- Stiffens and partly closes one end of a long sheet hood over a rotating washing brush.
- Datum: the brush's axis, x away from the robot, z up. The hood's inside runs through (-75.5, 44), (-75.5, 83.7), (42.5, 103.4), (86.5, 59.4) and (86.5, 10), with bends of 2 mm inside radius. It is 1.5 mm aluminium and ends 710 mm from mid-length.
- The bristles, 160 mm across, end at 700 mm, and the roller's plug at 702 mm.
- A bearing housing of 62 mm diameter on the same axis starts at 708 mm. At some ends an angle bracket reaches up to z = 26, between x = -84 and -39.
- The hood is lowered over the finished roller from above.
- No working load beyond handling and knocks. Spray; hands touch the edges.
- 400 a year.

The hood comes down over a roller that is already in place, so the rib has to be open below. It becomes an arch: its outside follows the hood's inner faces, and its inside is a 70 mm radius about the brush's axis. That clears the bearing housing by 39 mm and still covers the outer 10 mm of the bristles' ends, which holds back some spray.

The arch is 25 mm deep at its thinnest under the top and about 17 mm wide at the outer foot. With only handling loads, 2 mm sheet is enough. It is 5052 like most welded sheet work, and goes flush with the hood's end, so it stands 6 mm clear of the roller's plug.

The inner foot stops at z = 44 with the hood's edge, above the angle bracket. The three upper corners have 2.5 mm radii, a little more than the hood's bends, so the rib seats on the flat faces.

It is laser-cut and then tumbled, which takes the sharpness off every edge.

CAD program (OpenSCAD, mm):

```openscad
// Hood rib, drawn flat: the origin is on the brush's axis, x points away from the robot, y is up (the brief's z), and z runs through the sheet.

$fn = 96;

HOOD_PATH = [[-77, 44], [-77, 85], [43, 105], [88, 60], [88, 10]];
HOOD_T = 1.5;
HOOD_BEND = 2;
RIB_T = 2;
RIB_R = 70;

eps = 1;
low = -10;  // the hood's legs run down to here before they are trimmed

start = HOOD_PATH[0];
end = HOOD_PATH[4];


// The space inside the hood, with its bends rounded.
module hood_inside() {
    bend = HOOD_BEND + 0.5;
    offset(r = bend)
        offset(delta = -HOOD_T - bend)
            polygon(concat(HOOD_PATH, [[end.x, low], [start.x, low]]));
}


// Everything below the two ends of the hood.
module below_ends() {
    polygon([
        [start.x - eps, start.y],
        [0, start.y],
        [0, end.y],
        [end.x + eps, end.y],
        [end.x + eps, low - eps],
        [start.x - eps, low - eps]
    ]);
}


module rib() {
    linear_extrude(height = RIB_T)
        difference() {
            hood_inside();
            below_ends();
            circle(r = RIB_R, $fn = 360);
        }
}


rib();
```
